We need the rear cross-member of a motion platform's deck, 20 a year. It carries the back of the driver's cab. Measure x from the platform's centreline, y forward from the member's rear face, and z down from the deck's underside.

Its rear corners are at x = ±730. There it is welded to side members of 50 × 50 mm tube that run outward and 13.9° forward. Two ties of the same tube meet its front at x = ±200.

Four M12 cab bolts pass down through it at x = ±282 and ±342, y = 25, in welded sleeves of 20 mm outside diameter. A deck is held at x = ±467, y = 25 by M6 blind rivet nuts with a 9 mm body. Two guard plates take M5 screws in the rear face at x = ±290 and ±360, z = 25.

Allow 7 kN downward from the cab, shared by the bolts. Lift truck forks may knock the rear face. Indoor use.

The members that meet it are 50 mm square tube, so I use the same section with a 4 mm wall in S235. It is sawn, drilled in a jig and coated after welding. Each end is mitred at half of 13.9°, about 6.9°, so both tubes close on one joint face.

The hardest bending is at the ties. Half the load, 3.5 kN, acts on average 112 mm outside a tie: 3,500 × 112 / 10,000 = 39 MPa. That is low for S235, and leaves room for the holes.

The four cab bolt holes are 20 mm and go through both walls. Each takes a sleeve, so the bolts can't squeeze the tube. The 9 mm rivet nut holes also pass right through. The guard screws are tapped straight into the 4 mm rear wall, which needs no nuts inside a closed tube.

The model, in CadQuery:

```python
"""Rear bearer. The origin is on the tube's axis, at the brief's x = -727, y = 25, z = 25; x and y run as in the brief, but z points up."""

from math import atan2, cos, degrees, radians, sin, tan
import cadquery as cq

RAIL_TUBE = (50, 50, 4, 6)
SLEEVE = {10: (11, 18), 12: (14, 20)}  # welded into tubes that a bolt passes through
RIVET_NUT = (9, 15)  # M6
TIER = 80
FRAME_LONG_R = 400
EYE_Y = -590
POD_R = 1266
POD_SHIM = (10.5, 50, 3)
DECK_R, DECK_HALF = POD_R - POD_SHIM[2], 730
DECK_REAR = -770
GUARD_SCREWS = [(-35, 0), (35, 0)]
FORK_X = 325
PALLET_BOLT = 60
BOTH = (1, -1)


def box_tube(section, length, start=0, end=0):
    """A sawn tube along x from the origin, with its mitres."""
    w, h, wall, radius = section
    first, last = (tan(radians(m)) * w for m in (start, end))
    outer = cq.Sketch().rect(w, h).vertices().fillet(radius)
    inner = cq.Sketch().rect(w - 2 * wall, h - 2 * wall).vertices().fillet(radius - wall)
    plane = cq.Workplane("YZ", origin=(-w, 0, 0))
    bore = plane.placeSketch(inner).extrude(length + 2 * w)
    mitres = (
        cq.Workplane("XY")
        .polyline([(-first, -w), (length - last, -w), (length + last, w), (first, w)])
        .close()
        .extrude(h, both=True)
    )
    return plane.placeSketch(outer).extrude(length + 2 * w).cut(bore).intersect(mitres)


HEXAGON = DECK_R / cos(radians(30))
MITRE = degrees(atan2(EYE_Y - DECK_REAR, HEXAGON - DECK_HALF)) / 2
LENGTH = 2 * DECK_HALF - RAIL_TUBE[0] * tan(radians(MITRE))
END_SCREW = 260
PALLET_BOLTS = [
    (side * ((FRAME_LONG_R - TIER / 2) * cos(radians(30)) + way * PALLET_BOLT * sin(radians(30))), 0)
    for side in BOTH
    for way in BOTH
]
FORK_GUARD_SCREWS = [(way * FORK_X + x, z) for way in BOTH for x, z in GUARD_SCREWS]

# drilled for rivet nuts through both walls so that it can be welded in either way up
top = cq.Workplane("XY", origin=(LENGTH / 2, 0, RAIL_TUBE[1] / 2))
rivet_nuts = (
    top.pushPoints([(way * (LENGTH / 2 - END_SCREW), 0) for way in BOTH])
    .circle(RIVET_NUT[0] / 2)
    .extrude(-RAIL_TUBE[1])
)
sleeves = top.pushPoints(PALLET_BOLTS).circle(SLEEVE[12][1] / 2).extrude(-RAIL_TUBE[1])
guard_screws = (
    cq.Workplane("XZ", origin=(LENGTH / 2, -RAIL_TUBE[0] / 2, 0))
    .pushPoints(FORK_GUARD_SCREWS)
    .circle(5 / 2)
    .extrude(-RAIL_TUBE[2])
)

result = box_tube(RAIL_TUBE, LENGTH, MITRE, -MITRE).cut(rivet_nuts).cut(sleeves).cut(guard_screws)
```
